The upper arm of a robot is an aluminium tube, and each end needs a part that joins it to a joint's port. The port face is Ø113 with a Ø89 register 5.5 mm deep and ten M4 threads on Ø100; a Ø2.5 locating point enters radially by 1.8 mm, 3 mm behind the face. The tube is Ø86 outside, bored to Ø80.6 for 23 mm and cut to a length that suits; a Ø4 × 6 pin goes in radially 10 mm from its end, in line with the locating point. Bending reaches 227 N·m when the brake slips. Wires with plugs need 40 mm of clear bore, the screws must be reachable beside the tube, and 1,600 pieces are wanted a year.

Everything here is round and must be coaxial, so the part is turned from hollow 6061-T6 bar and then drilled; only the slot in the pilot is milled.

A Ø88.88 pilot, 5 mm long, centres it in the port. The flange is Ø113 × 6 with ten Ø4.5 holes. Screw heads of Ø7 on Ø100 leave 3.5 mm to the tube, so a key reaches them from the side.

The tube slides over a spigot of Ø80.5 × 22 and is bonded, with 0.05 mm of glue all round. At 227 N·m the glue's shear along the tube is 227,000 / (π × 40.25² × 22) = 2 MPa. Welding would soften the tube and pull it out of line.

A radial Ø4 hole takes the pin, and a 2.56 mm slot in the pilot takes the locating point. Being in line, they fix the tube's angle to the joint. The Ø73 bore leaves a 3.75 mm spigot wall and ample room for plugs.

CAD program (build123d, mm):

```python
"""Tube flange."""

import math
from types import SimpleNamespace
from build123d import *

SHOULDER_OFFSET = 135.85
LEAD = 0.4  # lead-in chamfer
SLIP = 0.06
BOND = 0.1
PILOT_PLAY = 0.12
CLEAR = {2.5: 2.7, 3: 3.4, 4: 4.5, 6: 6.6, 8: 9}
BAND_T = 1
SLIDE_T = 0.6
BAND_PROUD = 0.2
PILOT_L = 5
KEYHOLE_TWIST = 8
DOG_D = 2.5
DOG_SLOT_L = 4
BOARD_T = 1.6
STAR_T = 2
STAR_RISE = 4.9
LINING_T = 0.5
THRUST_T = 1
SHIM_T = 0.5
PIN_L = 9.5
PIN_GAP = 0.5
GUIDE_L = 10
GUIDE_D = 10
GUIDE_PRESS = 0.03
ROD_OFFSET = 1.75
HUB_H = 2.4
DISC_T = 0.5
READER_H = 0.95
READER_GAP = 0.75
MAGNET_GAP = 1.5
MAGNET_COLLAR = 3.5
SENSOR_OUT = 1.5
AXLE_BOSS_WALL = 3


def joint_sizes(**given):
    """One size of joint, with the heights that its stack of parts gives."""
    j = SimpleNamespace(**given)
    j.step_r = j.r + BAND_PROUD - BAND_T - SLIDE_T
    j.keyhole_z = -j.out + j.keyhole_t
    j.end = j.keyhole_z + j.spanner_gap
    j.twist = math.degrees(KEYHOLE_TWIST / j.seam_r)
    j.race_top = j.gear_seat - j.brim_t
    j.race_low = j.race_top - j.race_t
    j.spline_top = j.spline_z + j.spline_t
    j.front_z = j.gear_seat + j.lip_t
    j.bulkhead = j.front_z + j.bearing_b
    j.stack_z = j.bulkhead + j.coil_gap + j.coil_h
    j.coil_top = j.stack_z + j.stack + j.coil_h
    j.rear_z = j.coil_top + j.coil_gap
    j.plate_seat = j.rear_z + j.spigot_l
    j.well_z = j.rear_z + j.bearing_b + 3
    j.star_z = j.well_z + STAR_RISE
    j.deck = j.star_z - PIN_GAP
    j.guide_z = j.deck - GUIDE_L
    j.pin_z = j.deck - PIN_L
    j.hub_z = j.star_z + STAR_T + LINING_T
    j.thrust_z = j.star_z - LINING_T - THRUST_T
    j.spring_z = j.thrust_z - j.spring_fitted
    j.shim_z = j.spring_z - SHIM_T
    j.groove_z = j.shim_z - j.clip_t
    j.hub_foot = j.groove_z - j.clip_land
    j.disc_z = j.hub_z + HUB_H
    j.board_z = round(j.disc_z + DISC_T + READER_GAP + READER_H, 1)
    j.board_top = j.board_z + BOARD_T
    j.magnet_z = j.board_top + MAGNET_GAP
    j.axle_top = j.magnet_z + j.magnet_h + MAGNET_COLLAR + 0.3
    j.axle_z = -j.out - PILOT_L + 0.5
    j.boss_r = j.axle_end / 2 + AXLE_BOSS_WALL
    j.pin_r = j.star_r
    j.rod_r = j.pin_r + ROD_OFFSET
    j.sensor_r = j.magnet_d / 2 + SENSOR_OUT
    j.plate_r = j.chamber_r - 0.5
    j.board_r = j.plate_r - 1.5
    return j


LARGE = joint_sizes(
    name="Large", r=58, port_r=56.5, out=68, port=SHOULDER_OFFSET - 68, rim_z=41, slant=19, bulge=0,
    cap_top=63, cap_tilt=5, cap_taper=3, crown=2,
    keyhole_t=4, spanner_gap=4.4, seam_m=4, seam_n=10, seam_r=50, seam_l=12,
    washer_d=8.5, pilot_d=89, recess_d=85, recess_z=-67,
    gear=25, gear_d=110, gear_seat=-24, brim_t=3.3, race_t=19.2, gear_m=4, gear_n=12, gear_r=51, gear_l=30,
    spline_d=85, spline_z=-58, spline_t=10, spline_r=38.5, spline_l=16, mesh_d=63.5, roller_r=42.5, roller_d=6,
    seal=(25, 32, 4), journal_d=30, bearing_d=42, bearing_b=7, lip_t=2, shoulder_d=33, shaft_bore=22, waves=5, spacer=True,
    stator_d=85, stack=13, coil_h=5.5, coil_gap=1.5, coil_rim=2.2, air_d=63, rotor_bore=51,
    axle_d=20, axle_bore=16, axle_end=19, chamber_r=54.5, spigot_l=2, shell_r=47, room_x=30, gear_ring=13,
    ledge_r=45, plate_screw_r=49.5, post_r=48.5, posts={45: 20, 135: 15, 225: 15, 315: 20}, notch_x=34, notch_w=24,
    star_r=29.5, star_root=22, arm_w=8, well_r=23, guide_bore=GUIDE_D - GUIDE_PRESS, shim_d=45,
    disc_d=34, disc_bore=25, track_r=14.6, magnet_d=34, magnet_h=5, tie_post=2, tie_z=8, seat_d=27, press=0.045,
    hub_d=32, spring_t=0.6, spring_free=1.4, spring_fitted=0.9, spring_force=168, clip_d=30.3, clip_t=1.5, clip_b=3.6, clip_lug=5.2, clip_land=2.6,
    running=67, mean=108, peak=150,
)
UPPER_D, UPPER_FLANGE_T = 86, 6
UPPER_WALL = 3
SPIGOT_L = 22
SPIGOT_WALL = 3.5
SEAT_CUT = 0.3
UPPER_SEAT_R = UPPER_D / 2 - UPPER_WALL + SEAT_CUT
TUBE_PIN_D, TUBE_PIN_L, TUBE_PIN_Z = 4, 6, 10  # one through each bond fixes the tube's angle to its flange
UPPER_BORE_R = UPPER_D / 2 - UPPER_WALL - SPIGOT_WALL
DOWN = (Align.CENTER, Align.CENTER, Align.MAX)


def sin(angle):
    return math.sin(math.radians(angle))


def cos(angle):
    return math.cos(math.radians(angle))


def polar(r, angle):
    return r * cos(angle), r * sin(angle)


def bolt_circle(r, count):
    return [polar(r, (k + 0.5) * 360 / count) for k in range(count)]


def chamfered(corners):
    """The points of an outline whose corners (r, z, size) are chamfered."""
    points = []
    for k, (r, z, *size) in enumerate(corners):
        if not size:
            points.append((r, z))
            continue
        for other in (corners[k - 1], corners[(k + 1) % len(corners)]):
            share = size[0] / math.dist((r, z), other[:2])
            points.append((r + (other[0] - r) * share, z + (other[1] - z) * share))
    return points


def half_section(corners):
    """The sketch of a turned shape, from its corners (r, z)."""
    return Face(Wire.make_polygon([(r, 0, z) for r, z in chamfered(corners)]))


def top(z):
    return Plane.XY.offset(z)


def drill(face, spots, d, depth):
    with Locations(face), Locations(*spots):
        Cylinder(d / 2, depth, align=DOWN, mode=Mode.SUBTRACT)


def side_of(place, r, z):
    """On the x side of something round, looking outward."""
    return place * Location(Plane.YZ.offset(r)) * Pos(0, z)


def dog_slot_outline(j, bore_r, side):
    """Through the pilot's wall, toward +x (side 1) or -x."""
    with BuildSketch() as slot, Locations((side * (j.pilot_d / 2 + bore_r) / 2, 0)):
        SlotCenterToCenter(j.pilot_d / 2 - bore_r + 1, DOG_D + SLIP)
    return slot.sketch


def dog_slot(j, bore_r, side, end):
    """The port's locating point enters it and fixes the flange's angle to the port."""
    extrude(Pos(0, 0, end) * dog_slot_outline(j, bore_r, side), DOG_SLOT_L, dir=(0, 0, 1), mode=Mode.SUBTRACT)


def pin_hole(place, r, z):
    drill(side_of(place, r, z), [(0, 0)], TUBE_PIN_D, TUBE_PIN_L)


def tube_flange_section():
    pilot, spigot = (LARGE.pilot_d - PILOT_PLAY) / 2, UPPER_SEAT_R - BOND / 2
    bore, end = UPPER_BORE_R, UPPER_FLANGE_T + SPIGOT_L
    return [(pilot, -PILOT_L, LEAD), (pilot, 0), (LARGE.port_r, 0, LEAD), (LARGE.port_r, UPPER_FLANGE_T, 1.5), (spigot, UPPER_FLANGE_T), (spigot, end, 1), (bore, end, LEAD), (bore, -PILOT_L, LEAD)]


with BuildPart() as part:
    revolve(half_section(tube_flange_section()), Axis.Z)
    drill(top(UPPER_FLANGE_T), bolt_circle(LARGE.seam_r, LARGE.seam_n), CLEAR[LARGE.seam_m], UPPER_FLANGE_T)
    dog_slot(LARGE, UPPER_BORE_R, 1, -PILOT_L)
    pin_hole(Pos(), UPPER_SEAT_R, UPPER_FLANGE_T + TUBE_PIN_Z)

result = part.part
```
